- Datum: the upper face of a vertical motor's housing; heights run up the shaft's axis.
- The part closes the motor's top, guides the upper bearing and carries the fan cover.
- Housing: 106 mm bore with a 1.2 mm lead-in cone; M5 threads on an 88 mm square.
- Bearing 6201 (32 x 10 mm) from -11.6 to -1.6 mm. It must slide as the shaft warms. A wave washer, 26.4 x 31.6 mm, pushes it down with 50 N from height 0.
- Lip seal 12 x 22 x 7 above the bearing, fitted from below.
- Winding: ends at -8 mm, with 60 mm free inside.
- Fan: 112 mm across, starts at 11 mm.
- Fan cover: two M4 x 8 screws from opposite sides at 8 mm, through dimples that seat on a 134.4 mm circle.
- Splashed with coolant; the motor is IP55. The shaft's thrust goes to the other bearing.
- Yearly need: 10,000.

The bearing brings only the spring's 50 N and a side load, so a 4 mm plate in die-cast A380 serves.

The spigot is 105.96 mm across and 3.7 mm long. The first 1.2 mm of the housing's bore is a cone, so 2.5 mm is left to guide it. Spigot, bearing seat and seal seat are turned in one chucking, which keeps the bearing on the stator's axis.

The 32 mm seat runs 13 mm deep with no groove, so the bearing can slide against its washer. The washer rests on the step between the 32 mm and 22 mm bores. The lip seal sits in the smaller bore against a 15 mm stop. The hub ends at 9 mm, 2 mm below the fan.

Two lugs at the edge rise to 13 mm and take the cover's screws with about 7 mm of thread. Their inner faces lie 59.9 mm from the axis, which leaves nearly 4 mm beside the fan.

The part in OpenSCAD (millimetres):

```openscad
// Top shield.

$fn = 192;
eps = 0.01;

FLANGE_Z = 267;
CLEAR_5 = 5.5;
CORE_DRAFT = 3;
DIE_STOCK = 0.5;
FIT = 0.04;  // interference or play of a seat
LEAD_IN = 1.2;  // the cone at the mouth of a seat
LEAD_ANGLE = 20;
HEAD_H = 99;
MOTOR_Z = FLANGE_Z + HEAD_H;
SHIELD_H = 19;
WALL = 3;
BODY_D = 114;
BODY_H = 128;
REGISTER_H = 2.5;
TOP_CORNER = 44;
TOP_LUG_R = 6;
TOP_T = 4;
BODY_Z = MOTOR_Z + SHIELD_H;
TOP_Z = BODY_Z + BODY_H;
UPPER_D = 32;
UPPER_LIP = 22;
LIP_W = 7;
TOP_HUB = [-13, 9];
UPPER_STOP = 15;
STATOR_D = 106;
COVER_D = 140;
COVER_T = 0.8;
COVER_SCREW_Z = 521;
SINK_DEEP = 2;
COVER_SEAT = COVER_D - 2 * (COVER_T + SINK_DEEP);

COVER_LUG_W = 14;
FILLET_R = 2;
PLATE_H = TOP_T + DIE_STOCK;
PLATE_TAPER = PLATE_H * tan(CORE_DRAFT);

// A body of revolution from its [radius, height] corners.
module turned(outline) {
    rotate_extrude() polygon(outline);
}

// A drafted round boss on z = 0, d across at its tip; a negative height hangs down.
module boss(d, height, draft) {
    mirror([0, 0, height < 0 ? 1 : 0])
        cylinder(h = abs(height), r1 = d / 2 + abs(height) * draft * PI / 180, r2 = d / 2);
}

// A round post that narrows with the draft of the plate.
module plate_post(r) {
    cylinder(h = PLATE_H, r1 = r, r2 = r - PLATE_TAPER);
}

// The filleted roots of an arm along x, w to each side of its axis, at both ends.
module arm_roots(w) {
    y = w + FILLET_R;
    x = sqrt(pow(BODY_D / 2 + FILLET_R, 2) - y * y);
    for (a = [0, 180]) rotate([0, 0, a])
        difference() {
            linear_extrude(PLATE_H) polygon([[0, 0], [x, -y], [x, y]]);
            for (s = [-1, 1])
                translate([x, s * y, -eps])
                    cylinder(h = PLATE_H + 2 * eps, r1 = FILLET_R, r2 = FILLET_R + PLATE_TAPER);
        }
}

module top_lugs() {
    for (a = [45, 135]) rotate([0, 0, a]) {
        hull()
            for (s = [-1, 1])
                translate([s * sqrt(2) * TOP_CORNER, 0, 0]) plate_post(TOP_LUG_R);
        arm_roots(TOP_LUG_R);
    }
}

module plate() {
    w = COVER_LUG_W;
    l = COVER_SEAT + 2;
    translate([0, 0, -DIE_STOCK]) {
        plate_post(BODY_D / 2);
        top_lugs();
        linear_extrude(PLATE_H, scale = [1 - 2 * PLATE_TAPER / w, 1 - 2 * PLATE_TAPER / l])
            square([w, l], center = true);
        rotate([0, 0, 90]) arm_roots(w / 2);
    }
}

// lugs for the fan cover
module cover_lugs() {
    h = COVER_SCREW_Z - TOP_Z + 5 - TOP_T;
    for (s = [-1, 1])
        translate([0, s * (COVER_SEAT - 6.6) / 2, TOP_T - eps])
            hull()
                for (x = [-5, 5], y = [-3, 3])
                    translate([x, y, 0])
                        cylinder(h = h + eps, r1 = 1, r2 = 1 - h * tan(2));
}

module spigot() {
    r = STATOR_D / 2 + DIE_STOCK;
    z = -REGISTER_H - LEAD_IN;
    turned([[r + 0.2, 0], [r, z], [r - WALL, z], [r - WALL - 0.4, 0]]);
}

module top_shield_casting() {
    plate();
    cover_lugs();
    boss(UPPER_D + 7, TOP_HUB[0], 2);
    boss(UPPER_LIP + 7, TOP_HUB[1], CORE_DRAFT);
    spigot();
}

// The turned outside: the register in the housing's bore and the seat of the cover.
module turned_outside() {
    r = (STATOR_D - FIT) / 2;
    turned([[0, TOP_HUB[0] - eps], [r, TOP_HUB[0] - eps], [r, 0],
            [COVER_SEAT / 2, 0], [COVER_SEAT / 2, SHIELD_H], [0, SHIELD_H]]);
}

// The stepped bore, with a lead-in at the mouth of the seat and of the lip.
module bore() {
    flare = LEAD_IN * LEAD_ANGLE * PI / 180;
    turned([
        [0, TOP_HUB[0] - eps],
        [UPPER_D / 2 + flare, TOP_HUB[0] - eps],
        [UPPER_D / 2 + flare, TOP_HUB[0]],
        [UPPER_D / 2, TOP_HUB[0] + LEAD_IN],
        [UPPER_D / 2, 0],
        [UPPER_LIP / 2 + flare, 0],
        [UPPER_LIP / 2, LEAD_IN],
        [UPPER_LIP / 2, LIP_W],
        [UPPER_STOP / 2, LIP_W],
        [UPPER_STOP / 2, TOP_HUB[1] + eps],
        [0, TOP_HUB[1] + eps]
    ]);
}

difference() {
    intersection() {
        top_shield_casting();
        turned_outside();
    }
    bore();
    for (x = [-1, 1], y = [-1, 1])
        translate([x * TOP_CORNER, y * TOP_CORNER, -1])
            cylinder(h = TOP_T + 2, d = CLEAR_5);
    for (a = [0, 180])
        rotate([0, 0, a])
            translate([0, -COVER_SEAT / 2 - eps, COVER_SCREW_Z - TOP_Z])
                rotate([-90, 0, 0])
                    cylinder(h = 10 + eps, d = 4);  // M4
}
```
